Drivers of a rover need to see its fingers close on an object. A small camera rides above the gripper's crossbar and looks down at the tips; this part holds it.

Datum: middle of the bar's top edge, at the bar's back face; y up, z forward.

- Bar: 8 mm thick, with M3 threads in its top edge at x ±21, z 4.
- Camera: 26 x 26 x 50 mm, 50 g, with an M3 thread in each side, 14 mm behind its middle. Its front plate stands 2 mm ahead of that body, and its lens 6 mm.
- It looks forward and about 30° down. The angle must be adjustable in the field.
- The fingers grip about 74 mm below the datum and 96 mm ahead of it.
- From z 21 forward, carriages slide along the bar, level with its top edge. The camera must clear them.
- Jolts, sun and dust.
- Two a year.

Two cheeks on a foot make a fork, and the camera hangs between them on its own side threads. Loosening two screws sets the angle, so no separate hinge is needed.

The grip lies about 57° down from the lens, so at 30° it shows 27° below the middle of the picture. A camera that sees less than 54° from top to bottom misses it. The designer who picks the camera is therefore asked for one that sees at least 65°: half of that is 32.5°, which leaves 5.5° below the grip. That camera isn't chosen yet, and it must be before the mount is made. If it keeps the size and side threads given above, the mount suits it as it is.

The pivot stands 36 mm above the bar. At 30° down the camera's lower front edge is then about 5 mm above the carriages. At 35° about 2 mm is left, and at 40° the closing carriages strike it, so 35° is the steepest setting. The cheeks are 26 mm apart and 4 mm thick, about 10 mm wide at the foot and rounded to a 7 mm radius at the pivot.

The foot is 52 mm long and 4 mm thick, with 3.4 mm holes over the bar's two threads. It stays behind z = 10, well clear of the carriages.

For two a year it is printed in PA12 powder. Fork and foot come out as one piece with no supports to remove, and nylon bends under a knock where a brittle print would snap.

The model, in CadQuery:

```python
"""Camera mount. The origin is on the gripper's roll axis; the brief's datum lies at y 14, z 184."""

from math import acos, atan2, cos, hypot, radians, sin
import cadquery as cq

SIDES = (1, -1)  # left, right
CLEAR = {3: 3.4, 4: 4.5, 5: 5.5, 6: 6.6, 8: 9, 10: 11}
PALM_Z = 184
PALM_H = 28
PALM_T = 8
GUIDE_Z = PALM_Z + PALM_T
CAMERA, CAMERA_AT, CAMERA_TILT, CAMERA_EAR, MOUNT_SCREW_X = (26, 26, 50), (43, 196), 30, 14, 21
EAR_R = 7

# The pivot's y and z
pivot_y = CAMERA_AT[0] + CAMERA_EAR * sin(radians(CAMERA_TILT))
pivot_z = CAMERA_AT[1] - CAMERA_EAR * cos(radians(CAMERA_TILT))

inner, top = CAMERA[0] / 2, PALM_H / 2
back, low, high = top + 4, PALM_Z + 0.3, GUIDE_Z + 2

# Directions from the pivot to the points where the ear's straight edges touch its round end
below = atan2(pivot_z - low, pivot_y - back) - acos(-EAR_R / hypot(pivot_y - back, pivot_z - low))
above = atan2(high - pivot_z, back - pivot_y) - acos(EAR_R / hypot(back - pivot_y, high - pivot_z))
start, middle, end = [
    (pivot_y + EAR_R * cos(a), pivot_z + EAR_R * sin(a)) for a in (below, (below + above) / 2, above)
]

mount = cq.Workplane("XY", origin=(0, top, low)).box(
    2 * (MOUNT_SCREW_X + 5), 4, high - low, centered=(True, False, False)
)

for x in (inner, -inner - 4):
    ear = (
        cq.Workplane("YZ", origin=(x, 0, 0))
        .moveTo(back, low)
        .lineTo(*start)
        .threePointArc(middle, end)
        .lineTo(back, high)
        .close()
        .extrude(4)
    )
    mount = mount.union(ear)

pivot_hole = (
    cq.Workplane("YZ", origin=(-inner - 4, 0, 0))
    .center(pivot_y, pivot_z)
    .circle(CLEAR[3] / 2)
    .extrude(2 * inner + 8)
)
screw_holes = (
    cq.Workplane("XZ", origin=(0, back, 0))
    .pushPoints([(s * MOUNT_SCREW_X, PALM_Z + PALM_T / 2) for s in SIDES])
    .circle(CLEAR[3] / 2)
    .extrude(4)
)

result = mount.cut(pivot_hole).cut(screw_holes)
```
